A two-part plastic housing ends in a round neck, with a metal stem through it. This part holds the halves together there and ties them to the stem.

Distances are from the housing's neck face, toward the gauge's foot.

- Neck: 28 mm outside. A split spigot, 24 mm across, projects 5 mm.
- Stem: 15 mm barrel with a shoulder at 5.5 mm, then thread M12 x 0.75 from 7.1 to 16 mm.
- The removable foot begins at 15.5 mm.
- An O-ring on the stem pushes the housing toward this part.
- A hand leans on the housing with 50 N toward the foot. The foot's face, at 50.5 mm, can be knocked sideways with 100 N.
- Tightened and removed by hand, in gritty surroundings.
- One per gauge, 3,000 a year.

Tightening must not crush plastic, so the collar stops metal to metal: its floor seats on the stem's shoulder, 5.5 mm below the rim. The spigot is 5 mm long and ends 0.5 mm short of that floor. The O-ring then keeps the housing against the rim.

The 24.1 mm bore surrounds the 24 mm spigot and stops the halves from spreading under a knock. The thread engages over about 5.8 mm, seven full pitches, which is ample for 50 N.

It is turned from stainless 303, which cuts cleanly and doesn't rust in the hand, and then polished. A band 10 mm long continues the 28 mm neck, and the fingers take hold there. From there a cone narrows to 20 mm at the nose, which has a shallow recess 17 mm across. At 13.5 mm long, the collar stays 2 mm clear of the foot.

A smooth band would fail at its task: polished steel slips in dusty fingers, just when grit makes the fine thread stiff. So the band has a straight knurl over its middle 8 mm, 88 grooves at 1 mm pitch and 0.4 mm deep, with the crests at 28 mm, flush with the neck. Rolling raises the metal between the grooves, so this length is first turned to 27.7 mm. The knurl is rolled before the 24.1 mm bore is cut, while the metal beneath is still solid, and isn't polished. Between grooves and bore, 1.55 mm of wall remains.

CAD program (CadQuery, mm):

```python
"""Collar. Its floor seats on the stem's shoulder; the O-ring presses the shells against its rim.

z = 0 is the foot's face, and z runs toward the housing; the rim meets the neck face at z = 50.5.
"""

import cadquery as cq

PLAY = 0.2
NECK_Y = 50.5
NECK_D = 28
SPIGOT_D, SPIGOT_L = 24, 5  # inside the collar
FINE_D = 12
EDGE = 0.3
COLLAR_Y, COLLAR_BAND, COLLAR_NOSE_D, NOSE_RECESS_D, NOSE_RECESS = 37, 10, 20, 17, 0.6
COLLAR_BORE, COLLAR_DEPTH = SPIGOT_D + PLAY / 2, SPIGOT_L + 0.5
KNURL_L, KNURL_DEPTH, KNURL_GROOVES = 8, 0.4, 88  # 1 mm pitch

collar = (
    cq.Workplane("XZ")
    .polyline([
        (0, COLLAR_Y),
        (COLLAR_NOSE_D / 2, COLLAR_Y),
        (NECK_D / 2, NECK_Y - COLLAR_BAND),
        (NECK_D / 2, NECK_Y),
        (0, NECK_Y),
    ])
    .close()
    .revolve(360, (0, 0), (0, 1))
    .faces(">Z").workplane(origin=(0, 0, NECK_Y))
    .cboreHole(FINE_D, COLLAR_BORE, COLLAR_DEPTH)
    .faces("<Z").workplane(origin=(0, 0, COLLAR_Y))
    .circle(NOSE_RECESS_D / 2).cutBlind(-NOSE_RECESS)
)
collar = collar.faces(">Z").edges().chamfer(EDGE)
collar = collar.edges(cq.selectors.RadiusNthSelector(0)).chamfer(EDGE / 2)  # both ends of the fine bore

# Straight knurl, rolled before the bore is cut; its crests keep the neck's diameter
knurl = (
    cq.Workplane("XY", origin=(0, 0, NECK_Y - (COLLAR_BAND + KNURL_L) / 2))
    .polarArray(NECK_D / 2, 0, 360, KNURL_GROOVES)
    .polygon(4, 2 * KNURL_DEPTH)
    .extrude(KNURL_L)
)
collar = collar.cut(knurl)

result = collar
```
